Close the back of a desktop machine with a part that our workshop can take off to reach the electronics. It also carries the power and USB sockets.

Datum: the middle of the panel's inner face, level with the underside of the frame's rear member. The enclosure's sides are 419 mm apart and rise to 427 mm. The member's underside, 26 to 38.5 mm ahead of the panel, has M3 threads 32.25 mm ahead. A rail touches the panel's inner face and has M3 threads at height 402. Both rows are at x = -170, -30 and 170. The roof's rear edge, 1.5 mm ahead of the panel, has its top at 419. A bought edge trim with 1.5 mm walls goes over the panel's top edge. The bench is 5 mm below the datum.

Seen with x to the machine's right, the power socket (16 mm thread, held by a nut) goes at x = -180, height 283. The USB-B socket sits behind the panel at x = -180, height 220, with M3 threads 29 mm apart; a plug of 12 x 11 mm must get through. Yearly number: 1,000.

Large, flat and removable means sheet: 2 mm 5052, laser-cut, bent once and powder coated. 5052 bends without cracking at the 2 mm inner radius used here.

The panel is 418.4 mm wide, 0.3 mm clear of each side. Its foot turns 40 mm forward under the member, so the lower screws go in from below and the bend stiffens the lower edge. The foot takes 2 mm of the 5 mm over the bench. The top ends at 420.5 mm, just above the roof, and the trim's front wall fills the 1.5 mm gap between them.

The rail's screws have 3.4 mm holes. Those in the foot are 3.8 mm, because the bend's error shifts them. The power socket has a 16.3 mm hole. The USB plug passes through a 14 x 13 mm window between two 3.4 mm holes. Six screws free the whole panel.

The part in CadQuery (millimetres):

```python
"""Rear panel. Origin: middle of the inner face, level with the foot's underside, 2 mm below the brief's datum."""

import cadquery as cq

BOTH = (-1, 1)
CLEARANCE = {3: 3.4, 4: 4.5, 5: 5.3, 6: 6.6}

WIDTH = 445
DEPTH = 483
SIDE_T = 13
HALF_IN = WIDTH / 2 - SIDE_T
PLATE_T = 12.5
HALF_SPAN = HALF_IN - PLATE_T  # from the machine's middle to the rear member's front face
WALL_MID = HALF_SPAN + PLATE_T / 2
MID_Y = DEPTH / 2
SHEET_T = 2
SHEET_R = 2
PANEL_HALF = HALF_IN - 0.3
MEMBER_Z = 5
PANEL_SCREW_X = (-170, -30, 170)
REAR_Y = 477
TOP_RAIL_Z = 407
REAR_H, REAR_FLANGE = 422.5, 40
INLET_X, POWER_Z, USB_Z, POWER_D, USB_WINDOW, USB_SCREWS = -180, 285, 222, 16, (14, 13), 29

RAIL_SCREWS = [(x, TOP_RAIL_Z - MEMBER_Z + SHEET_T) for x in PANEL_SCREW_X]
FOOT_SCREWS = [(x, MID_Y + WALL_MID - REAR_Y) for x in PANEL_SCREW_X]
USB_SCREW_POINTS = [(INLET_X + s * USB_SCREWS / 2, USB_Z) for s in BOTH]

# bent sheet: upright panel with a foot
panel = (
    cq.Workplane("YZ")
    .workplane(offset=-PANEL_HALF)
    .moveTo(-REAR_FLANGE, 0)
    .lineTo(-SHEET_R, 0)
    .tangentArcPoint((SHEET_T, SHEET_R + SHEET_T), relative=False)
    .lineTo(SHEET_T, REAR_H)
    .lineTo(0, REAR_H)
    .lineTo(0, SHEET_T + SHEET_R)
    .tangentArcPoint((-SHEET_R, SHEET_T), relative=False)
    .lineTo(-REAR_FLANGE, SHEET_T)
    .close()
    .extrude(2 * PANEL_HALF)
)

usb_window = (
    cq.Workplane("XZ")
    .center(INLET_X, USB_Z)
    .rect(*USB_WINDOW)
    .extrude(-SHEET_T)
    .edges("|Y")
    .fillet(1)
)

# rail screws and USB screws
screw_holes = (
    cq.Workplane("XZ")
    .pushPoints(RAIL_SCREWS + USB_SCREW_POINTS)
    .circle(CLEARANCE[3] / 2)
    .extrude(-SHEET_T)
)

power_inlet = (
    cq.Workplane("XZ")
    .center(INLET_X, POWER_Z)
    .circle((POWER_D + 0.3) / 2)
    .extrude(-SHEET_T)
)

foot_holes = cq.Workplane("XY").pushPoints(FOOT_SCREWS).circle(3.8 / 2).extrude(SHEET_T)

result = panel.cut(usb_window).cut(screw_holes).cut(power_inlet).cut(foot_holes)
```
